This piece closes either end of a lift table's floor frame. We build 300 tables a year, so 600 are needed, all alike.

Measure from the frame's outer end face, its centreline and the floor. The frame is 900 mm wide outside. Each side member arrives with a floor flange 80 wide and 8 thick, and an upright wall 80 high and 8 thick along its outer edge. Flange and wall must continue round the corner.

M12 floor anchors stand 45 in from the end face, 300 each side of the centreline. Two posts stand on the flange, 210 each side: 40 square and centred 52 in at one end of the table, 30 square and centred 26 in at the other. Each presses down with up to 5.1 kN. Pivot lugs overlap the first end's flange by 7, 330 each side. At the other end the lift's rollers, 33 wide, run onto the frame's corners, 390 each side, and stand 59 in when the table is closed. The frame lies on level concrete, indoors.

Flange and wall have to run round the corner, so I take a rolled angle 80 × 80 × 8 in S235 and saw both ends at 45°. It is 900 mm long at the heel and 740 at the flange's inner edge. A square butt joint would need one member notched round the other; the mitre is a single cut at each end. The rollers cross this joint, so the weld is ground flush. On square edges that would take off most of the bead, so the flange edges are bevelled on top before welding, 4 mm at 45°, from the root radius to the inner edge. That leaves a weld 4 mm deep after grinding. The side members' flanges need the same bevel at their mitres, and I ask it of their designer.

The flange lies flat on the concrete, so the posts' 5.1 kN goes straight into the floor and does not bend it. Both post positions fall on the flange: the larger post covers 32 to 72 mm from the end face, the smaller 11 to 41. But the rolled angle has a root radius of 10, not drawn, which runs out to 18 mm, so with a square foot the smaller post would ride up on it by about 3 mm. I ask that post's designer to bevel its foot on the side toward the wall, 3 mm high and 7 deep. It then stands flat on the flange from 18 to 41 mm, and the rail needs no change there.

The two anchor holes are 14 mm, which gives M12 anchors 2 mm of play for their setting in the concrete. At 45 mm in, a nut and washer sit clear of the wall. One drawing serves both ends. The rail is powder coated.

The part in OpenSCAD (millimetres):

```openscad
// End rail.

$fn = 96;

SIDES = [-1, 1];  // of the centreline
BASE_W = 900;
RAIL = 80;  // rolled angles are drawn without their radii
RAIL_T = 8;
ROOT_R = 10;  // of the rolled angle; the bevels start where it runs out
BEVEL = 4;  // at 45 degrees, on top of the flange at each mitre
ANCHOR_D = 14;  // for M12 anchors
ANCHOR_Y = 300;
ANCHOR_IN = 45;

eps = 0.1;

// Along x, with its heel on the axis and its legs toward +y and +z.
module angle_bar(leg, wall, length) {
    rotate([90, 0, 90])
        linear_extrude(height = length, center = true)
            polygon([[0, 0], [leg, 0], [leg, wall], [wall, wall], [wall, leg], [0, leg]]);
}

// Mitred at both ends.
module base_rail(length) {
    heel = length / 2 + eps;
    toe = length / 2 - RAIL - eps;

    intersection() {
        angle_bar(RAIL, RAIL_T, length + 2 * eps);
        translate([0, 0, -eps])
            linear_extrude(height = RAIL + 2 * eps)
                polygon([[-heel, -eps], [heel, -eps], [toe, RAIL + eps], [-toe, RAIL + eps]]);
    }
}

// The room of the weld on top of the flange, at the mitre on the +x end.
module weld_bevel(length) {
    start = RAIL_T + ROOT_R;

    translate([length / 2 - start, start, RAIL_T])
        rotate([90, 0, 225])
            linear_extrude(height = 2 * RAIL)
                polygon([[-eps, -BEVEL - eps], [BEVEL + eps, eps], [-eps, eps]]);
}

difference() {
    base_rail(BASE_W);
    weld_bevel(BASE_W);
    mirror([1, 0, 0])
        weld_bevel(BASE_W);
    for (s = SIDES)
        translate([s * ANCHOR_Y, ANCHOR_IN, -eps])
            cylinder(d = ANCHOR_D, h = RAIL_T + 2 * eps);
}
```
